- Stands behind a waste carboy, stops it when it is pushed in, and holds the sensor that tells when it is full.
- Datum: the PP floor, on the carboy's centre line, 2 mm behind its rear face.
- The carboy is 290 mm wide. Its underside is 50 mm above the floor, and "full" is 165 mm above that.
- The sensor has an M18 x 1 thread, 20 mm long from its shoulder to its sensing face. It looks through the carboy's 2 mm plastic wall, so its face should be level with the stop's face.
- Load: a shove of 150 N, at worst at the top of the part.
- Solvent drips and vapour.
- 20 a year.

One upright plate can do both jobs. The sensor's centre has to be 50 + 165 = 215 mm above the floor, and 30 mm more above it leaves 21 mm of material over the hole. That makes the post 245 mm high.

It is 20 mm thick, equal to the sensor's thread. With the shoulder against the rear, the sensing face comes flush with the front: near the carboy, but not standing out where it would be struck.

The width is 100 mm. A shove of 150 N at the top bends the foot with 37 N m, which is about 5.5 MPa, low for PP.

PP welds to the floor and stands the solvent. The outline and the hole are routed from sheet, and the M18 x 1 thread is then tapped through.

CAD program (OpenSCAD, mm):

```openscad
// Sensor post. Stands behind the carboy as its stop, with the sensor for a full carboy.

$fn = 96;

WALL = 10;
TUBE = 50;
FRAME_Z = 100;
FLOOR_Z = FRAME_Z + TUBE;
FLOOR_TOP = FLOOR_Z + WALL;
PANEL_H = 444;
PANEL_Z = 422;
STOP_BAR_H = 20;
CARBOY_Z = PANEL_Z + (STOP_BAR_H - PANEL_H) / 2;
LEVEL_SENSOR_Z = CARBOY_Z - FLOOR_TOP + 165;  // it trips at 12 of the carboy's 20 litres, which leaves room if two 4 litre bottles spill
LIQUID_SENSOR_THREAD = 18;

POST_W = 100;
POST_T = 20;
eps = 0.1;

module post() {
    difference() {
        translate([-POST_W / 2, 0, 0])
            cube([POST_W, POST_T, LEVEL_SENSOR_Z + 30]);
        translate([0, -eps, LEVEL_SENSOR_Z])
            rotate([-90, 0, 0])
                cylinder(d = LIQUID_SENSOR_THREAD, h = POST_T + 2 * eps);
    }
}

post();
```
